Slag from a laser cutting bed falls into pans that one person empties each week. This is the rearmost pan of a row; 160 a year.

Datum: y from the machine's front face, z from the floor, widths about the row's middle. The pan slides forward on two angle runners, tops at z = 198, upright sides 363 apart. A fixed stop at y = 2340.5 ends its way in. The next pan ahead ends at y = 1686.5, and the grips that hook the two together need 47 between them. Two grips, 0.2 kg each, are welded to the end walls.

Overhead is a plate with its underside at z = 333. Slag drops through an opening in it, 290 wide, from y = 1761.5 to 2325. The gap between your rim and that plate should be 2 at most, because air is sucked in there.

A loose heat-resisting board, 10 thick and 1.3 kg, lies in the bottom. Expect 16 kg of hot slag. Full, the pan may weigh 25 kg.

Everything lifted must stay under 25 kg. Slag, board and grips take 17.7 kg, which leaves about 7 kg for the pan itself. In 1.5 mm DC01 it weighs about 5.6 kg; in 2 mm it would weigh 7.5 kg and break the limit.

It is one laser-cut blank with four walls folded up. At the corners the walls close to about 0.4 mm above a small bend relief, so little slag gets out and I leave them unwelded.

Outside it measures 360 x 607 x 133.5 mm. The width leaves 1.5 mm to each runner. The length runs from the stop forward to y = 1733.5 and keeps the 47 mm for the grips. The height leaves 1.5 mm under the plate, tight enough for the suction and still free to slide.

The rim then lies outside the opening all round: 35 mm at the sides, 28 mm in front and 15.5 mm behind, so slag that drops straight lands inside.

The part in build123d (millimetres):

```python
"""Rear drawer. The origin is the middle of its underside, which lies at y = 2037 and z = 198 in the machine; y points to the rear."""

from build123d import *

PANEL_T = 1.5
BED_Y = 110
TILE = 800
SEAMS = [BED_Y + k * TILE for k in range(4)]
DRAWER_W = 360
DRAWER_H = 133.5
DRAWER_END = 2340.5
DRAWER_GAP = 47
REAR_DRAWER_L = DRAWER_END - SEAMS[2] - DRAWER_GAP / 2
UP = (0, 0, 1)


def slab(xs, ys, zs, mode=Mode.ADD):
    with Locations((sum(xs) / 2, sum(ys) / 2, sum(zs) / 2)):
        Box(abs(xs[1] - xs[0]), abs(ys[1] - ys[0]), abs(zs[1] - zs[0]), mode=mode)


def flange(a, b, t, leg, ears):
    """Folds a flange up from the edge a to b of a sheet on z = 0 that lies to the edge's left."""
    a, b, up = Vector(a), Vector(b), Vector(UP)
    along = (b - a).normalized()
    out, hinge = along.cross(up) * leg, Axis(a + up * 2 * t, -along)
    revolve(Face(Wire.make_polygon([a, b, b + up * t, a + up * t])), hinge, 90)
    a, b = a - along * ears, b + along * ears
    add(Solid.extrude(Face(Wire.make_polygon([a, a + out, b + out, b])), up * t).rotate(hinge, 90))


def pan(length, width, depth, t, open_side=None):
    """A sheet on z = 0 with four flanges, to outside sizes. open_side: the one that is left off, counted anticlockwise from the front."""
    x, y = length / 2 - 2 * t, width / 2 - 2 * t
    slab((-x, x), (-y, y), (0, t))
    corners = [(-x, -y), (x, -y), (x, y), (-x, y)]
    for side, (a, b) in enumerate(zip(corners, corners[1:] + corners[:1])):
        if side != open_side:
            flange(a, b, t, depth - 2 * t, ears=t - 0.3)


with BuildPart() as part:
    pan(DRAWER_W, REAR_DRAWER_L, DRAWER_H, PANEL_T)

result = part.part
```
